We're building a servo motor's stator from twelve separate teeth, each wound on its own and then closed into a ring. You design the sheet for one tooth.

The ring is 42 long and goes into a hot aluminium frame, bored 159.92. As welded it must be 0.25 mm larger than that. The rotor is 102.6 across, with eight poles, and needs a 0.7 air gap. It turns at up to 1,200 r/min. Each tooth takes a coil of 240 turns of 0.56 wire.

The winding machine's chuck grips the tooth from outside by a 5 mm wide key, 2 deep. The seams are laser-welded outside, and no bead may stand proud. Neighbouring teeth must find each other without a gauge.

Our press gives 20 tonnes. With 84 sheets to a tooth, we need about four million a year.

Eight poles at 1,200 r/min make 80 Hz, which 0.5 mm M400-50A handles well. The sheet is blanked from coated strip with the tooth along the strip. Its outline of about 150 mm needs some 27 kN, far below the press's limit.

The tooth is 14 wide. Its flux splits both ways in the yoke, so the yoke needs about 7: it has 7.5 behind the tooth, under the chuck's groove, and 6.2 at the seams, a short neck where the flux is a little denser. The tip spreads to 23 and leaves a slot mouth of 4 mm.

A round tongue of 1.2 radius on one flank enters a socket 0.03 larger in radius on the next, which lines the teeth up. The outer corners are cut back by 0.8, so the weld lies in a notch.

The flanks set the ring's size. Each sheet is 0.045 wider than its share of a 160 ring, and twelve of them close at 160.17.

CAD program (build123d, mm):

```python
"""Stator sheet."""

import math
from build123d import *

DRAFT = 1.5  # degrees; lean's default, which this sheet does not use
STATOR_D = 160
RING_OVERSIZE = 0.17


def polar(r, degrees):
    return r * math.cos(math.radians(degrees)), r * math.sin(math.radians(degrees))


SHEET = 0.5
TEETH, STATOR_BORE = 12, 104
TOOTH_W, TOOTH_NECK, TOOTH_TIP_W, TOOTH_TIP_H, YOKE_FLAT = 14, 54.5, 23, 1.5, 70.5
TONGUE_R, TONGUE_AT, WELD_NOTCH = 1.2, 76, 0.8
CHUCK_GROOVE_W, CHUCK_GROOVE_DEPTH = 5, 2  # holds the tooth for winding, and clocks the ring in the shrinking fixture


def lean(depth, degrees=DRAFT):
    """How far a line at that angle moves sideways over that depth; here it places the flank's inner end."""
    return depth * math.tan(math.radians(degrees))


SEAM = 180 / TEETH
BUTT = SEAM * (1 + RING_OVERSIZE / (2 * TONGUE_AT))  # the teeth's width sets the ring's size: each is 0.045 wider than its share of the ring as shrunk in


def stator_sheet_outline():
    out, bore = STATOR_D / 2, STATOR_BORE / 2
    tip = math.sqrt(bore ** 2 - (TOOTH_TIP_W / 2) ** 2)
    notch = math.degrees(WELD_NOTCH / out)
    with BuildSketch() as sketch:
        with BuildLine():
            ThreePointArc((tip, -TOOTH_TIP_W / 2), (bore, 0), (tip, TOOTH_TIP_W / 2))
            ThreePointArc(polar(out, notch - BUTT), (out, 0), polar(out, BUTT - notch))
            for s in (1, -1):
                Polyline((tip, s * TOOTH_TIP_W / 2), (tip + TOOTH_TIP_H, s * TOOTH_TIP_W / 2), (TOOTH_NECK, s * TOOTH_W / 2), (YOKE_FLAT, s * TOOTH_W / 2),
                         (YOKE_FLAT, s * lean(YOKE_FLAT, BUTT)), polar(out - WELD_NOTCH, s * BUTT), polar(out, s * (BUTT - notch)))
        make_face()
        with PolarLocations(TONGUE_AT, 1, BUTT):
            Circle(TONGUE_R)
        with PolarLocations(TONGUE_AT, 1, -BUTT):
            Circle(TONGUE_R + 0.03, mode=Mode.SUBTRACT)
        with Locations((out, 0)):
            RectangleRounded(2 * CHUCK_GROOVE_DEPTH, CHUCK_GROOVE_W, 0.4, mode=Mode.SUBTRACT)
    return sketch.sketch


with BuildPart() as part:
    extrude(stator_sheet_outline(), SHEET, dir=(0, 0, 1))

result = part.part
```
